- Foot of a crane column. It joins the column to a plate anchored in the floor, and is undone at every move to a new site.
- Above: a square steel tube, 100 mm outside, 3 mm wall, centred on the plate.
- Below: a 20 mm steel plate, 300 by 240 mm, with four M12 threads at x = ±75, y = ±75 mm from the column's axis.
- Room: the floor anchors at x = ±125, y = ±90 mm have 27 mm heads that must stay reachable.
- Load: a bending moment of 2 kN m from the column, in either direction, when the crane hits its end stop.
- People walk here, so no screw may stand proud.
- The tube is washed and coated with this part on it, and must drain.
- 400 a year.

The moment decides the thickness. Tipping about one edge, the two far screws sit 175 mm away and take 2,000/(2 × 0.175) = 5.7 kN each. The edge pushes back with both forces together, 50 mm outside the tube's face, and bends the 200 mm wide plate there. At 15 mm thick that gives 76 MPa, a third of the yield of S235.

The thickness also leaves room for countersinks. A 27 mm sink is about 7 mm deep, so the M12 heads lie flush and 8 mm of steel remains under them. At 200 mm square the plate ends 11.5 mm short of the anchor heads. The screws sit at the corners, about 24 mm clear of the tube, so the weld can run all round.

A 40 mm hole in the middle drains and vents the tube. The outline is laser-cut with 20 mm corners; the screw holes are drilled and countersunk in a jig.

The part in build123d (millimetres):

```python
"""Base plate."""

from build123d import *

CUT = Mode.SUBTRACT
CLEAR = {4: 4.5, 5: 5.5, 6: 6.6, 8: 9, 10: 11, 12: 13.5}  # ISO 273 clearance holes
BASE, BASE_T, BASE_R = 200, 15, 20
BASE_PITCH, BASE_SINK = 150, 27  # four flush M12 screws
VENT = 40  # vents and drains the columns


def square(pitch):
    return [(a * pitch / 2, b * pitch / 2) for a in (-1, 1) for b in (-1, 1)]


with BuildPart() as part:
    with BuildSketch():
        RectangleRounded(BASE, BASE, BASE_R)
        Circle(VENT / 2, mode=CUT)
    extrude(amount=BASE_T)
    with Locations(*[(x, y, BASE_T) for x, y in square(BASE_PITCH)]):
        CounterSinkHole(CLEAR[12] / 2, BASE_SINK / 2, counter_sink_angle=90)

result = part.part
```
